Each of a robot's two drive wheels hangs on a fixed axle from an upright plate in the welded frame, 200 plates a year. With the axle's centre as datum (x rearward, y up, mm), the axle has a 16 mm pilot, a 76 mm flange and M8 threads at (±22, 18) and (±12, −26); the wheel's load of 720 N acts 47 mm outside the plate, and both axles must lie in line. A 3.04 mm floor meets the inner face with its top at y −8.96, and runs on under the plate behind x 160. A front tube (x −52 to −32) and a cross tube starting at x 160 lie below it, down to y −42; the wheel well's outer radius of 167.3 is centred 10 above the axle, and the front bumper's rail stands at x −167.3.

The wheel's load tries to fold the plate over the floor's edge: 720 N × 47 mm = 34 N m. Even if only a strip as wide as the flange, about 74 mm, carried it, 6.35 mm plate would see 68 MPa. Annealed 5052 beside a weld still yields near 90 MPa, and the load spreads wider than that strip.

I laser-cut the plate from 5052-H32. Its top follows the wheel well's 167.3 mm radius, so the well is welded along the rim. Its foot reaches down to y −42, where both tubes join it, and slopes up toward the bumper.

The M8 holes are 9 mm, two above the floor and two below. These pairs stand 44 mm apart, so each screw pulls with about 385 N. The 16 mm pilot hole ends 1 mm above the floor, which leaves that weld unbroken if it is laid under the floor; a 3 mm fillet on top would reach 2 mm into the hole. The hole is cut 1 mm small, then reamed through both plates after welding, which puts the axles' centres in line. Where each axle points is set by its flange on the plate's outer face, which welding can tilt. So the same guided bar must also face both plates square, 78 mm wide and at most 0.3 mm deep, before the axles go on; that raises the 68 MPa to 75. Such a cut takes out 0.2° of lean, so a plate that welding has tilted further must be pressed straight before it is reamed.

CAD program (build123d, mm):

```python
"""Side plate. The axle at the origin, +x rearward."""

from build123d import *

CLEAR = {3: 3.4, 4: 4.5, 5: 5.5, 6: 6.6, 8: 9.0}
FENDER_Z = 160
FRAME_Z = 108
TUBE_H = 30
TUBE_W = 20
SILL_FRONT = 160
FLOOR_T = 3.04
FLOOR_FRONT = -167.3
UNDER_Z = FRAME_Z + TUBE_H
FLOOR_Z = UNDER_Z + FLOOR_T
SIDE_T = 6.35
AXLE_Z = 150
FRONT_TUBE_Y = -42
SIDE_R = -FLOOR_FRONT
AXLE_PILOT = 16
AXLE_SCREWS = [(22, 18), (-22, 18), (-12, -26), (12, -26)]  # above and below the floor; they fit one way only


def boss(d, z0, z1, points=((0, 0),), on=Plane.XY, mode=Mode.ADD):
    with Locations(*[on * Pos(x, y, z0) for x, y in points]):
        Cylinder(d / 2, z1 - z0, align=(Align.CENTER, Align.CENTER, Align.MIN), mode=mode)


def holes(on, points, d, depth):
    """Holes from the plane `on` into the piece."""
    boss(d, -depth, 0, points, on, Mode.SUBTRACT)


def up(z):
    return Plane.XY.offset(z)


foot, floor, centre = FRAME_Z - AXLE_Z, FLOOR_Z - AXLE_Z, FENDER_Z - AXLE_Z
with BuildPart() as p:
    with BuildSketch():
        with BuildLine():
            ThreePointArc((SIDE_R, centre), (0, centre + SIDE_R), (-SIDE_R, centre))
            Polyline((-SIDE_R, centre), (-SIDE_R, floor - FLOOR_T), (FRONT_TUBE_Y - TUBE_W, foot), (SILL_FRONT, foot), (SILL_FRONT, floor), (SIDE_R, floor), (SIDE_R, centre))
        make_face()
    extrude(amount=SIDE_T)
    holes(up(SIDE_T), [(0, 0)], AXLE_PILOT, SIDE_T)
    holes(up(SIDE_T), AXLE_SCREWS, CLEAR[8], SIDE_T)

result = p.part
```
